Fuse holders rated for 200 kA may accept only class R fuses. This contact takes the grooved end of one fuse and must refuse plain class H and K fuses of the same size. Three to a unit make 9,000 a year.

Datum: fixing screw's axis and the top of the copper link below.

- Fuse: cap 14.3 mm in diameter and 12.7 mm long, axis 17 mm above the link. It is pushed in and pulled out by hand, from the front.
- Groove in the cap: 9.9 mm in diameter, 2 mm wide, its middle 8.4 mm from the screw's axis along the fuse and 4 mm short of the cap's outer end.
- Fixing: one M4 screw into the link.
- Ribs on the base, 13.6 mm apart and reaching 4 mm above the link, stop it turning.
- Current: 30 A continuous, with the fuse giving off about 3 W.
- Grip must survive repeated fuse changes. Dry indoor air.

The piece must conduct, grip and refuse the wrong fuse. Phosphor bronze strip, 0.8 mm thick and spring-hard, does the first two. Refusing takes an insulating fork, as shown below. The strip is blanked, formed and silver plated.

Two legs, 12 mm wide, wrap the cap and flare at the top to guide it in. The tool forms them closer than the cap, so they press when a fuse is in. Together they carry 30/(2 × 12 × 0.8) = 1.6 A/mm². The cap ends 0.3 mm past the screw's axis, so it touches only 6.3 mm of each leg's width. There the figure is 30/(2 × 6.3 × 0.8) = 3.0 A/mm², still modest for so short a path.

A tongue from the foot turns up 8.4 mm from the screw and becomes a fork. Its 10.6 mm slot passes the 9.9 mm neck, and its 0.8 mm thickness enters the 2 mm groove. A plain cap cannot enter the slot. It rests on the tips with its axis about 27 mm up, 10 mm too high, and stays clear of the legs while the fuse is level. But the fork is live as well. With its other end pushed home, a plain fuse tilts, bears on the tips and closes the circuit. It also comes within 0.1 mm of the legs as drawn, and they stand closer while empty. So the part as drawn does not refuse a plain fuse.

Before it is made, the fork must become a separate piece of 1.5 mm glass-polyester sheet, riveted to the tongue's inner face. Its middle stays 8.4 mm from the screw, and its tips rise from 23 to 29 mm above the link. A hard push of 100 N on a level plain fuse spreads each arm with about 60 N, 11.6 mm above the arm's root. Arms 3.2 mm wide, as drawn, would reach 60 × 11.6/(1.5 × 3.2²/6) = 270 MPa and snap. They must be 7 mm wide, which gives 57 MPa. The tongue then turns up 9.55 mm from the screw and ends 9 mm up, below the cap. The model below has none of these changes yet: it still has the live bronze fork and its original tongue. A tilted plain cap should clear the legs as drawn by about 2 mm, less what they spring in while empty, so this needs a test. It must include the same push on the tilted fuse, which also bends the tongue outward.

The tongue and legs bend in different directions, so the blank lies aslant to the strip's grain to avoid cracks. Inside the ribs, the foot cannot turn.

CAD program (FreeCAD, mm):

```python
"""Rejection clip. Its fork enters the groove of a class R cap, and holds a plain class H or K cap clear of the legs only while the fuse is level."""

import FreeCAD as App
import Part
from FreeCAD import Vector
from math import copysign, cos, radians, sin, tan


def polar(radius, angle, centre=(0, 0)):
    return centre[0] + radius * cos(radians(angle)), centre[1] + radius * sin(radians(angle))


def both(*points):
    """A right half, completed by its mirror image."""
    return [(-x, y) for x, y in reversed(points)] + list(points)


STRIP = 0.8
M4_HOLE = 4.5
CLIP_W = 12
FUSE_D = 14.3
FUSE_H = 17
FUSE_NECK = (9.9, 2)
REJECT = 8.4

# Rotations that stand an XY profile up, with its y along z
XZ = App.Rotation(Vector(1, 0, 0), 90)
YZ = App.Rotation(Vector(1, 1, 1), 120)


def section(t, points, radii):
    """Bent sheet seen on edge, from the corners and radii of its middle line."""
    points = [Vector(x, y, 0) for x, y in points]
    ways = [(b - a).normalize() for a, b in zip(points, points[1:])]
    mitres = [
        Vector(0, 0, t / 2).cross(a + b) * (1 / (1 + a.dot(b)))
        for a, b in zip([ways[0]] + ways, ways + [ways[-1]])
    ]
    faces = {}
    for side in (1, -1):
        edges = []
        here, *corners, end = [p + m * side for p, m in zip(points, mitres)]
        for corner, a, b, radius in zip(corners, ways, ways[1:], radii):
            turn = a.getAngle(b)
            bend = radius - side * copysign(t / 2, a.cross(b).z)
            reach = bend * tan(turn / 2)
            first, last = corner - a * reach, corner + b * reach
            middle = corner + (b - a).normalize() * (bend / cos(turn / 2) - bend)
            edges.append(Part.LineSegment(here, first).toShape())
            edges.append(Part.Arc(first, middle, last).toShape())
            here = last
        edges.append(Part.LineSegment(here, end).toShape())
        faces[side] = edges
    start, end = [
        Part.LineSegment(points[k] + mitres[k], points[k] - mitres[k]).toShape()
        for k in (0, -1)
    ]
    return Part.Face(Part.Wire(faces[1] + [end] + faces[-1][::-1] + [start]))


def fold(rotation, width, t, *points, radii):
    """A bent strip, centred on the plane of its section."""
    strip = section(t, points, radii).extrude(Vector(0, 0, width))
    place = App.Placement(rotation.multVec(Vector(0, 0, -width / 2)), rotation)
    return strip.transformed(place.toMatrix())


def clip_legs():
    r, wrap = (FUSE_D + STRIP) / 2, 18
    belly = (r / cos(radians(wrap)), FUSE_H)
    leg = (6.2, STRIP / 2), polar(4.4, 270 - wrap, belly), belly, polar(4.4, 90 + wrap, belly), (8.5, FUSE_H + 8)
    legs = fold(XZ, CLIP_W, STRIP, *both(*leg), radii=[2, r, 2, 2, 2, 2, r, 2])
    return legs.cut(Part.makeCylinder(M4_HOLE / 2, 3 * STRIP, Vector(0, 0, -STRIP)))


def clip_fork():
    y = REJECT - STRIP / 2
    x, low, high = 17 / 2, FUSE_H - 12, FUSE_H + 6
    neck = (FUSE_NECK[0] + 0.7) / 2
    outline = Part.makePolygon([
        Vector(neck, y, FUSE_H),
        Vector(neck, y, high),
        Vector(x, y, high),
        Vector(x, y, low),
        Vector(-x, y, low),
        Vector(-x, y, high),
        Vector(-neck, y, high),
        Vector(-neck, y, FUSE_H),
    ])
    throat = Part.Arc(Vector(-neck, y, FUSE_H), Vector(0, y, FUSE_H - neck), Vector(neck, y, FUSE_H)).toShape()
    fork = Part.Face(Part.Wire(outline.Edges + [throat])).extrude(Vector(0, STRIP, 0))
    # Edges through the sheet, except the two where the throat begins
    corners = [
        e for e in fork.Edges
        if abs(e.CenterOfMass.y - REJECT) < 0.01 and abs(e.CenterOfMass.z - FUSE_H) > 1
    ]
    return fork.makeFillet(1, corners)


tongue = fold(YZ, 7, STRIP, (3, STRIP / 2), (REJECT, STRIP / 2), (REJECT, 8), radii=[2])
clip = clip_legs().multiFuse([tongue, clip_fork()]).removeSplitter()

result = clip
Part.show(result)
```
